The handle of a tool box latch, 12,000 a year. It folds into a recess, swings out by 90 degrees and then turns the latch.

Measure from its pivot, a 5 x 20 mm pin across a 12 mm shaft. Outward is away from the box. The shaft ends 7 mm outward of the pivot, with a 1 mm rounded edge. The recess reaches 46 mm to each side, 45.5 down and 22.5 up, and its floor is 16 mm inward. The latch's face is 5 mm outward; folded, the handle may stand 3 mm proud of it.

A sprung disc, flat to 11.9 mm radius, slides on the shaft below the pivot and pushes outward with about 35 N. It must hold the handle in both positions. It can be pushed back to 8 mm from the pivot, no further.

A forced turn is 8 N m about the shaft. Rain and salt reach it, and water must not stay in it.

A T gives the hand two sides to turn with, and a fork lets it fold over the shaft. Zinc die casting makes both in one piece; the pin's 5.3 mm hole is drilled in a jig, then the handle is polished and chromed.

The fork is 14 thick and 20 wide, with a 12.6 mm slot for the shaft. Folded, its flat side rests on the disc 7 mm from the pivot; raised, its flat end rests at 6. The corner between is rounded to 3.5 mm, so it passes at 7.8, inside the disc's 8 mm limit.

The grip is 78 long and 11 thick. It leaves 7 mm at each end and stands 0.5 mm proud.

When turned, the stem twists. It is a 10 mm tube with a bore up to 4.5 mm, which gives 42 MPa at 8 N m. The bore opens into the grip's hollow back, so water drains and no thick place is left to sink. The die parts through the grip's axis.

The model, in FreeCAD:

```python
"""Handle."""

import math

import FreeCAD as App
import Part
from FreeCAD import Vector

PIVOT_HOLE = 5.3
PIVOT_SINK = 6.5
FORK_W, FORK_T, FORK_SLOT, FORK_END, FORK_DROP, FORK_R, FORK_EDGE = 20, 14, 12.6, 6, 5, 3.5, 0.8
STEM_D, GRIP_DROP, GRIP_L, GRIP_D, GRIP_END_D = 10, 32, 78, 11, 7.5
CORE_W, CORE_L, CORE_TOP = 4, 68, 1.5  # the grip is cored from behind
STEM_CORE_D, STEM_CORE_L = 3.5, 30.5  # the stem is a tube, to bear the twist; it drains into the grip's open back
DRAFT = 1.5

ORIGIN = Vector(0, 0, 0)
X, Y, Z = Vector(1, 0, 0), Vector(0, 1, 0), Vector(0, 0, 1)


def spread(height, angle=DRAFT):
    return height * math.tan(math.radians(angle))


def stem_core():
    return Part.makeCone(
        STEM_CORE_D / 2,
        STEM_CORE_D / 2 + spread(STEM_CORE_L),
        STEM_CORE_L,
        Vector(0, -STEM_CORE_L, 0),
        Y,
    )


def grip():
    end = (GRIP_L - GRIP_END_D) / 2
    left, right = Vector(-GRIP_L / 2, 0, 0), Vector(GRIP_L / 2, 0, 0)
    barrel_left, barrel_right = Vector(-end, GRIP_END_D / 2, 0), Vector(end, GRIP_END_D / 2, 0)
    barrel = Part.Arc(barrel_left, Vector(0, GRIP_D / 2, 0), barrel_right).toShape()

    # the end arcs are tangent to the barrel, so their centres lie on its radii
    inward = (barrel.Curve.Center - barrel_right).normalize()
    chord = right - barrel_right
    radius = chord.dot(chord) / (2 * inward.dot(chord))
    center = barrel_right + inward * radius
    middle = center + ((barrel_right + right) * 0.5 - center).normalize() * radius

    profile = Part.Wire(
        [
            barrel,
            Part.Arc(barrel_right, middle, right).toShape(),
            Part.LineSegment(right, left).toShape(),
            Part.Arc(left, Vector(-middle.x, middle.y, 0), barrel_left).toShape(),
        ]
    )
    return Part.Face(profile).revolve(ORIGIN, X, 360).translated(Vector(0, -GRIP_DROP, 0))


def fork_outline(width, end, z):
    r = width / 2
    left, right = Vector(-r, -FORK_DROP, z), Vector(r, -FORK_DROP, z)
    arc = Part.Arc(left, Vector(0, -FORK_DROP - r, z), right).toShape()
    sides = Part.makePolygon([right, Vector(r, end, z), Vector(-r, end, z), left])
    return Part.Wire([arc] + sides.Edges)


def core_outline(r, z):
    x, y = (CORE_L - CORE_W) / 2, -GRIP_DROP
    a, b = Vector(-x, y - r, z), Vector(x, y - r, z)
    c, d = Vector(x, y + r, z), Vector(-x, y + r, z)
    return Part.Wire(
        [
            Part.LineSegment(a, b).toShape(),
            Part.Arc(b, Vector(x + r, y, z), c).toShape(),
            Part.LineSegment(c, d).toShape(),
            Part.Arc(d, Vector(-x - r, y, z), a).toShape(),
        ]
    )


def edges_at(shape, z):
    return [e for e in shape.Edges if abs(e.CenterOfMass.z - z) < 1e-4]


def handle_casting():
    """The pivot is the x axis, and the die parts at z = 0."""
    top = FORK_T / 2
    fork = Part.makeLoft(
        [
            fork_outline(FORK_W, FORK_END, 0),
            fork_outline(FORK_W - 2 * spread(top), FORK_END - spread(top), top),
        ],
        True,
        True,
    )
    fork = fork.makeFillet(FORK_R, [e for e in edges_at(fork, top) if e.CenterOfMass.y > FORK_END / 2])
    fork = fork.makeFillet(FORK_EDGE, [e for e in edges_at(fork, top) if e.CenterOfMass.y < 0])
    fork = fork.fuse(fork.mirror(ORIGIN, Z))

    stem = Part.makeCylinder(STEM_D / 2, GRIP_DROP, ORIGIN, -Y)

    slot_end = 2 * FORK_END + FORK_DROP
    slot = Part.makeLoft(
        [
            fork_outline(FORK_SLOT, slot_end, 0),
            fork_outline(FORK_SLOT + 2 * spread(FORK_T), slot_end, FORK_T),
        ],
        True,
        True,
    )
    slot = slot.fuse(slot.mirror(ORIGIN, Z))

    core = Part.makeLoft(
        [
            core_outline(CORE_W / 2, CORE_TOP),
            core_outline(CORE_W / 2 + spread(FORK_T, 2 * DRAFT), CORE_TOP - FORK_T),
        ],
        True,
        True,
    )
    core = core.makeFillet(CORE_W / 4, edges_at(core, CORE_TOP))

    return fork.fuse(stem).fuse(grip()).removeSplitter().cut(slot).cut(core).cut(stem_core())


handle = handle_casting()
handle = handle.cut(Part.makeCylinder(PIVOT_HOLE / 2, FORK_W, Vector(-FORK_W / 2, 0, 0), X))
for x, inward in ((-FORK_W / 2, X), (FORK_W / 2, -X)):
    handle = handle.cut(Part.makeCone(PIVOT_SINK / 2, 0, PIVOT_SINK / 2, Vector(x, 0, 0), inward))

result = handle.removeSplitter()
Part.show(result)
```
